This part joins a robot's forearm to the turning output of its roll drive. The drive's output is 100 mm in diameter and enters 3 mm; it has six M6 threads on a 64 mm circle and, midway between two of them, a 6 mm pin standing 6 mm proud. The forearm's flange is 144 mm across, centres on a 92 mm bore up to 9 mm deep with an 80 mm opening behind it, and brings six M6 screws on a 128 mm circle, plus a 6 mm dowel hole between two of them. Two 8 mm cables pass along the axis in a tube of 24.6 mm outside diameter. Loads are 80 N m of twist and about 160 N m of static bending; an emergency stop against a buffer can bend it with about 1,200 N m. 48 a year.

The two bolt circles cannot share screws, so the adapter is bolted to the drive first and the forearm is then drawn against it. It must be round, true and light, which suits 6061 turned on both sides.

A 100 mm recess, 3 mm deep, centres it on the drive. On the other side a spigot 8 mm high, 0.04 mm under 92 mm, centres the forearm. The collar between them is 144 mm across and 14 mm thick, so the forearm's M6 screws get up to 14 mm of thread in aluminium.

Bending loads the inner screws most: 2 × 1,200 / (6 × 0.032) = 12.5 kN in the emergency stop, below the 19.5 kN proof load of a class 12.9 M6. Their heads sink 4 mm into the spigot's face; the 2 mm left standing reach 1 mm past the forearm's 92 mm bore, into the 80 mm opening, which clears the 74 mm across the heads. The reamed hole for the drive's pin and the one for the forearm's dowel keep the angle when it is taken apart. A 25 mm bore takes the cable tube.

CAD program (CadQuery, mm):

```python
"""Forearm adapter."""

import cadquery as cq

M6_CLEAR, M6_SINK = 6.6, 11
LEAD_IN = 0.5  # chamfer at the mouth of every seat
EDGE_BREAK = 0.25  # on cut edges that a hand meets; those that no chamfer mill passes are dressed by hand before painting
PILOT_PLAY = 0.04  # a spigot is this much under its H7 seat, and twice this from 200 across
J4_OUT, J4_OUT_CIRCLE, J4_OUT_SCREWS = 100, 64, 6  # RA10008, 7 and 14 kN
RECESS = 3  # depth to which an output sits in the link that it drives
PIN_D = 6
PIN_H = 6
ADAPTER_D = 144
ADAPTER_COLLAR = 14
SPIGOT_D = 92
SPIGOT_L = 8
ADAPTER_BORE = 25
CUFF_CIRCLE = 128
CUFF_DOWEL = (6, 20)


def level(z):
    return cq.Workplane("XY", origin=(0, 0, z))


r, top = (SPIGOT_D - PILOT_PLAY) / 2, ADAPTER_COLLAR + SPIGOT_L

# collar and spigot
adapter = (
    level(0)
    .circle(ADAPTER_D / 2)
    .extrude(ADAPTER_COLLAR)
    .edges("%CIRCLE")
    .chamfer(EDGE_BREAK)
    .copyWorkplane(level(ADAPTER_COLLAR))
    .circle(r)
    .extrude(SPIGOT_L)
    .faces(">Z")
    .edges()
    .chamfer(1)
)

# recess for the reducer's output
adapter = (
    adapter.copyWorkplane(level(0))
    .circle(J4_OUT / 2)
    .cutBlind(RECESS)
    .faces("<Z")
    .edges(cq.selectors.RadiusNthSelector(0))
    .chamfer(LEAD_IN)
)

# bore, output screws and their dowel hole
adapter = (
    adapter.copyWorkplane(level(top))
    .hole(ADAPTER_BORE)
    .copyWorkplane(level(top))
    .polarArray(J4_OUT_CIRCLE / 2, 0, 360, J4_OUT_SCREWS)
    .cboreHole(M6_CLEAR, M6_SINK, 4)
    .copyWorkplane(level(RECESS))
    .polarArray(J4_OUT_CIRCLE / 2, 180 / J4_OUT_SCREWS, 360, 1)
    .circle(PIN_D / 2)
    .cutBlind(PIN_H + 2)
)

# tapped holes and dowel hole for the cuff
adapter = (
    adapter.copyWorkplane(level(ADAPTER_COLLAR))
    .polarArray(CUFF_CIRCLE / 2, 0, 360, 6)
    .hole(6)
    .copyWorkplane(level(ADAPTER_COLLAR))
    .pushPoints([(0, CUFF_CIRCLE / 2)])
    .hole(CUFF_DOWEL[0], CUFF_DOWEL[1] / 2)
)

result = adapter
```
